The control socket on our pole-mounted breaker has a screwed-on cap, and a fitter in gloves needs something to hold it by once the screws are out. Design that grip.

The cap is a disc of stainless 304, 52 mm across and 10 mm thick. Its outer face is flat to a radius of 25 mm. Your part sits in a 6 mm through hole, 18 mm to the left of the cap's centre and 5 mm above it. The nearest screw head is 9 mm across, with its middle 14.8 mm from your axis. The cap's back lies flat on its seat, so nothing may stand out there.

It sees hand force only, and stays outdoors for ten years at -40 to +40 °C. We need 2,000 a year.

A plain turned pin does this job. It is stainless 304 like the cap, so the two can be welded and polished together, and it needs no coating outdoors.

The shank is 5.95 mm for the 6 mm hole and 10 mm long, so it fills the cap's thickness and ends flush with its back.

A collar 12 mm across and 3 mm thick stops the pin at the right depth. The axis lies 18.7 mm from the cap's centre, so the collar reaches 24.7 mm and still rests on the flat face, which ends at 25. It also leaves 14.8 - 6 - 4.5 = 4.3 mm to the nearest screw head. The collar is the full size of the 12 mm bar.

Beyond it, 23 mm of 8 mm pin is left for finger and thumb. The free end is rounded by 2 mm so that it has no edge to catch a glove.

The model, in build123d:

```python
"""Cap pin."""

from build123d import *

RUN = 0.05
SOCKET_CAP_T = 10
CAP_PIN_D = 8
CAP_PIN_L = 26
CAP_PIN_SEAT = 6
CAP_PIN_COLLAR = (12, 3)


def outline(points):
    """A polygon; a corner with a third number is rounded by it."""
    with BuildSketch() as sketch:
        Polygon(*[p[:2] for p in points], align=None)
        for p in points:
            if len(p) > 2:
                fillet(sketch.vertices().sort_by_distance((*p[:2], 0))[0], p[2])
    return sketch.sketch


def section(points, base=0):
    """Half a round piece as (radius, height), to revolve about Z; base is the height of its origin."""
    return Plane.XZ * outline([(p[0], p[1] - base, *p[2:]) for p in points])


def stepped(start, steps):
    """Half a shaft from start on, as (diameter, where it ends)."""
    points, at = [(0, start)], start
    for d, to in steps:
        points += [p for p in ((d / 2, at), (d / 2, to)) if p != points[-1]]
        at = to
    return section([*points, (0, at)], start)


top = SOCKET_CAP_T + CAP_PIN_L
with BuildPart() as pin:
    revolve(stepped(0, [(CAP_PIN_SEAT - RUN, SOCKET_CAP_T), (CAP_PIN_COLLAR[0], SOCKET_CAP_T + CAP_PIN_COLLAR[1]), (CAP_PIN_D, top)]), Axis.Z)
    fillet(pin.edges().group_by(Axis.Z)[-1], 2)

result = pin.part
```
